- Purpose: in a robot arm's shoulder drive, it pulls a belt shaft's shoulder against a bearing and holds it there.
- Datum: the outer face of that bearing, a 608 with an 8 mm bore and an inner ring 12.5 mm across. Distances run outward.
- The shaft's 8 mm end stands out 18 mm. It has an M4 thread, 10 mm deep, in its end.
- A passage 15.5 mm across leads out through the printed cheek, whose outer surface lies about 32 mm from the datum. Nothing should stand out of it.
- The part turns with the shaft and must touch neither the bearing's outer ring nor the passage.
- Clamping force: 1 kN.
- Quantity: 100 a year, used indoors.

The clamping force has to go from a screw in the shaft's end to the bearing's inner ring, so the part is a sleeve with an inner web.

The sleeve is 30 mm long and ends about 2 mm inside the cheek. Its 11 mm shank stays within the 12.5 mm inner ring. The 8.05 mm bore is 18.5 mm deep on an 18 mm shaft end; the 0.5 mm left over makes sure that the sleeve meets the bearing before the web meets the shaft.

The M4 head sinks into a 7.5 mm counterbore, 4 mm deep, and bears on a 7.5 mm web. An M4x16 screw then reaches 8 mm into the shaft. The outer end is 14 mm across, which leaves 3.25 mm of wall round the head and 0.75 mm to the passage.

After its chamfer the pressing face runs from 8.05 to 10 mm, but the inner ring's own corner, about 0.3 mm, leaves contact only from 8.6 mm: 1,000 N / 20.5 mm² = 49 MPa, easy for brass. C360 turns quickly, and the sleeve is bored from both ends.

The model, in OpenSCAD:

```openscad
/*
Countershaft collar. Draws the countershaft's shoulder against the near bearing.

Its outer end lies on z = 0 and z runs inward; the bearing's outer face is at z = 30.
*/

$fn = 96;
eps = 0.01;

LEAD_IN = 0.5;  // chamfer on shafts and seats
// [diameter, length] of each step, from z = 0 inward
COLLAR = [[14, 6], [11, 24]];
COLLAR_BORES = [[7.5, 4], [4.5, 7.5], [8.05, 18.5]];

// Length of the first n steps.
function length(steps, n) = n == 0 ? 0 : steps[n - 1][1] + length(steps, n - 1);

module rod_z(d, zs) {
    translate([0, 0, zs[0]])
        cylinder(d = d, h = zs[1] - zs[0]);
}

// [radius, z] along a stepped shaft; only its two ends are chamfered.
function shaft_outline(steps, edge = LEAD_IN) =
    let (last = len(steps) - 1)
    [
        [steps[0][0] / 2 - edge, 0],
        for (k = [0 : last])
            each [
                [steps[k][0] / 2, length(steps, k) + (k == 0 ? edge : 0)],
                [steps[k][0] / 2, length(steps, k + 1) - (k == last ? edge : 0)]
            ],
        [steps[last][0] / 2 - edge, length(steps, last + 1)]
    ];

// Revolves a stepped shaft about z.
module turn(steps, edge = LEAD_IN) {
    top = length(steps, len(steps));
    rotate_extrude()
        polygon(concat(shaft_outline(steps, edge), [[0, top], [0, 0]]));
}

module collar() {
    top = length(COLLAR, len(COLLAR));
    difference() {
        turn(COLLAR);
        // The narrow middle bore runs through, between the two wider ones.
        rod_z(COLLAR_BORES[0][0], [-eps, length(COLLAR_BORES, 1)]);
        rod_z(COLLAR_BORES[1][0], [-2 * eps, top + 2 * eps]);
        rod_z(COLLAR_BORES[2][0], [length(COLLAR_BORES, 2), top + eps]);
    }
}

collar();
```
